Please design the cover of a drone's power compartment, which holds a 52 V, 145 A circuit board. It must keep out rain, spray and hose water, yet come off for service.

Datum is the compartment's flat top, at its centre; x across, y forward, in mm. Two frame beams form the ends, their tops running from x 122 to 152 on either side. Walls 1.8 thick stand at y ±35. M4 threads are at (±137, ±22).

A foam gasket, 260 × 74 outside and 238 × 66 inside, lies on this top. It is 3 thick and seals when closed to 2. A battery socket, 52 × 20, rises through the middle to 12 above datum. A 1.5 mm rubber collar, 68 × 36 outside, will be glued round it on your top face. The battery's plug comes down to 13 above datum, and its case stands 40 behind centre.

Quantity: 30,000 a year. Temperatures run from 0 to 45 °C.

The difficulty is the span: the screws stand 274 mm apart, and the gasket between them must stay evenly squeezed. A flat sheet would bow, and a nylon lid is far less stiff than metal. I die-cast it in A380 and powder coat it.

The plate is 304 × 74 mm and 2.5 mm thick. Its middle is raised 4.5 mm with 20° sides, which makes a shallow tray that is stiffer than a flat plate and leaves the die easily. Two ribs, 2.4 mm thick and 7.5 mm deep, run lengthwise at y ±24. They are 234 mm long, so they drop between the beams with 5 mm to spare at each end.

Pads 2 mm high round the four screw holes land on the beams. They set the foam at 2 mm however hard the screws are driven.

The top is 9 mm above datum. With the collar it reaches 10.5 mm, which clears the battery's plug. The socket's opening has about 0.5 mm of play all round, which the collar closes.

The part in FreeCAD (millimetres):

```python
"""Power lid. Its ribs keep it flat on the gasket, and its four pads set the squeeze.
z = 0 is the underside of its plate, 2 mm above the brief's datum."""

import FreeCAD as App
import Part
from FreeCAD import Vector
from math import radians, tan

WALL = 2.5
DRAFT = 1
CLEAR = {3: 3.4, 4: 4.5, 5: 5.5, 6: 6.6}
FOAM_FITTED = 2
BEAM_X = 137
BEAM_W = 30
WINDOW_X = BEAM_X - BEAM_W / 2
TRAY_W = 74
TRAY_SCREWS = [(x, y) for x in (-BEAM_X, BEAM_X) for y in (-22, 22)]
LID_H = 7
SOCKET_SIZE = (52, 20)
ORIGIN = [(0, 0)]


def pad(w, l, r, z, spot):
    """Rectangle with corners of radius r, at height z."""
    x, y = w / 2 - r, l / 2 - r
    centres = [Vector(spot[0] + i * x, spot[1] + j * y, z) for i, j in ((1, 1), (-1, 1), (-1, -1), (1, -1))]
    if not r:
        return Part.makePolygon(centres + centres[:1])
    arcs = [Part.makeCircle(r, c, Vector(0, 0, 1), 90 * i, 90 * i + 90) for i, c in enumerate(centres)]
    edges = []
    for arc, following in zip(arcs, arcs[1:] + arcs[:1]):
        edges += [arc, Part.makeLine(arc.Vertexes[-1].Point, following.Vertexes[0].Point)]
    return Part.Wire(edges)


def drafted(w, l, r, z0, z1, draft=DRAFT, at=ORIGIN):
    """Blocks that narrow by the draft from z0 to z1."""
    less = 2 * abs(z1 - z0) * tan(radians(draft))
    return [
        Part.makeLoft([pad(w, l, r, z0, spot), pad(w - less, l - less, r, z1, spot)], True, True)
        for spot in at
    ]


def cone(d, z0, z1, draft=DRAFT, at=ORIGIN):
    """Bosses or cored holes that narrow by the draft from z0 to z1."""
    radii = [d / 2, d / 2 - abs(z1 - z0) * tan(radians(draft))][::1 if z1 > z0 else -1]
    return [Part.makeCone(*radii, abs(z1 - z0), Vector(x, y, min(z0, z1))) for x, y in at]


TRAY_L = 2 * BEAM_X + BEAM_W

inner = 2 * WINDOW_X - 6
room = drafted(inner, TRAY_W - 8, 6, 0, LID_H - WALL, 20)

lid = drafted(TRAY_L, TRAY_W, 6, 0, WALL, 2)[0]
lid = lid.fuse(drafted(inner + 3.5, TRAY_W - 4.5, 8, WALL, LID_H, 20))
lid = lid.cut(room)
lid = lid.fuse(drafted(inner - 4, 2.4, 0, LID_H - WALL, -3, 2, [(0, -24), (0, 24)]))
lid = lid.fuse(cone(9, 0, -FOAM_FITTED, 3, TRAY_SCREWS))
lid = lid.cut(drafted(SOCKET_SIZE[0] + 1.2, SOCKET_SIZE[1] + 1.2, 3, LID_H - WALL, LID_H, 2))
lid = lid.cut(cone(CLEAR[4] + 0.5, -FOAM_FITTED, WALL, 3, TRAY_SCREWS))

result = lid
Part.show(result)
```
